Fixed axle for the small gear that keeps a gripper's two jaws in step. The datum is the floor of the gear's pocket in an aluminium body.

- Body: a 10 mm hole, 19 deep, with a 0.5 chamfer at its mouth, masked from the coating. The axle must stay put from 5 to 80 °C.
- Gear: 14 wide, on needles without an inner ring that run straight on a 10 mm journal. Its lower face must ride 2 above the floor, so that it clears the body.
- Lid: its underside lies at 16.5, with a 10 mm hole, 3.5 deep, that steadies the axle. The lid is tightened against the axle's end.
- Load: 2,010 N sideways at height 9.25 when one jaw is blocked.
- Yearly: 400.

Needles that run straight on the axle need a hard raceway, so I take 16MnCr5, case hardened and ground.

The lower 18 mm are ground to 10.03 and pressed into the body; a short taper starts them. The body grows more than steel when warm, but at 80 °C that costs under 0.01 of the 0.03. A collar, 18 across and 2 thick, stops the press-in at the right depth and carries the gear at its height.

Above it runs the 10 mm journal, then a 9.97 pilot, 3.5 long, for the lid. Seat, journal and pilot are ground in one holding, between centres, so that the gear runs true. With plain ends it would have to be turned round and held afresh, since the collar parts the seat from the journal. So each end has a 60° centre hole, 4.25 across; round the upper one a ring 2.36 wide is left for the lid to bear on.

Reliefs at both sides of the collar let the wheel run out, with R0.8 at the root. If the lid gave no help, the lower one would see 2,010 x 10.45 / 82.3 = 255 MPa, which the steel bears.

The part in build123d (millimetres):

```python
"""Pinion axle."""

from build123d import *

EDGE_BREAK = 0.4
LEAD_IN = 0.5
FLOOR_Z = 58
RELIEF_DEPTH = 0.3
PINION_W, PINION_PLAY = 14, 0.5
AXLE_D, AXLE_PRESS, AXLE_SEAT_L, AXLE_LEAD_L = 10, 0.03, 18, 1
COLLAR_D, COLLAR_T = 18, 2
UNDERCUT_L, UNDERCUT_RAMP, UNDERCUT_R = 1.2, 1.6, 0.8  # grinding reliefs at the collar
CENTRE_D, CENTRE_CONE_L, CENTRE_DRILL_D, CENTRE_DEPTH = 4.25, 1.95, 2, 3.9  # 60 degree centre holes, for grinding both sides of the collar in one holding
PILOT_L, PILOT_PLAY = 3.5, 0.03  # the pinion cover steadies the axle and is tightened against its end
LID_Z = FLOOR_Z + COLLAR_T + PINION_W + PINION_PLAY
JOURNAL_END_Z = LID_Z - FLOOR_Z


def half_section(points):
    """The sketch of a round piece from (diameter, z) corners."""
    with BuildSketch(Plane.XZ) as section:
        with BuildLine():
            Polyline(*[(d / 2, z) for d, z in points], close=True)
        make_face()
    return section.sketch


def axle_profile(stock=0.0):
    """The collar's underside at z = 0; stock is left on seat, journal and pilot for grinding."""
    seat, journal, pilot, end = AXLE_D + AXLE_PRESS, AXLE_D, AXLE_D - PILOT_PLAY, JOURNAL_END_Z + PILOT_L
    return [(seat - 2 * EDGE_BREAK, -AXLE_SEAT_L), (seat + 2 * stock, AXLE_LEAD_L * (1 + stock / EDGE_BREAK) - AXLE_SEAT_L), (seat + 2 * stock, 0), (COLLAR_D, 0), (COLLAR_D, COLLAR_T),
            (journal + 2 * stock, COLLAR_T), (journal + 2 * stock, JOURNAL_END_Z - LEAD_IN), (pilot + 2 * stock, JOURNAL_END_Z),
            (pilot + 2 * stock, end - LEAD_IN - stock), (pilot - 2 * LEAD_IN, end)]


def undercut(d, z, way):
    """The corners of a grinding relief that runs down to the shoulder at z, from the side that way points to."""
    floor = d - 2 * RELIEF_DEPTH
    return [(d + 2 * RELIEF_DEPTH, z + way * (UNDERCUT_L + UNDERCUT_RAMP)), (floor, z + way * UNDERCUT_L), (floor, z), (COLLAR_D + 1, z)]


def centre_hole(z, way):
    """The corners of a centre hole, from the end face at z inward along way."""
    return [(0, z), (CENTRE_D, z), (CENTRE_DRILL_D, z + way * CENTRE_CONE_L), (CENTRE_DRILL_D, z + way * CENTRE_DEPTH),
            (0, z + way * (CENTRE_DEPTH + 0.3 * CENTRE_DRILL_D))]


UNDERCUTS = undercut(AXLE_D + AXLE_PRESS, 0, -1), undercut(AXLE_D, COLLAR_T, 1)
CENTRE_HOLES = centre_hole(-AXLE_SEAT_L, 1), centre_hole(JOURNAL_END_Z + PILOT_L, -1)

with BuildPart() as axle:
    revolve(half_section([(0, -AXLE_SEAT_L), *axle_profile(), (0, JOURNAL_END_Z + PILOT_L)]), Axis.Z)
    for corners in UNDERCUTS + CENTRE_HOLES:
        revolve(half_section(corners), Axis.Z, mode=Mode.SUBTRACT)
    roots = axle.edges().filter_by(GeomType.CIRCLE).filter_by_position(Axis.Z, -0.01, COLLAR_T + 0.01).filter_by(lambda e: e.radius < AXLE_D / 2)
    fillet(roots, UNDERCUT_R)

result = axle.part
```
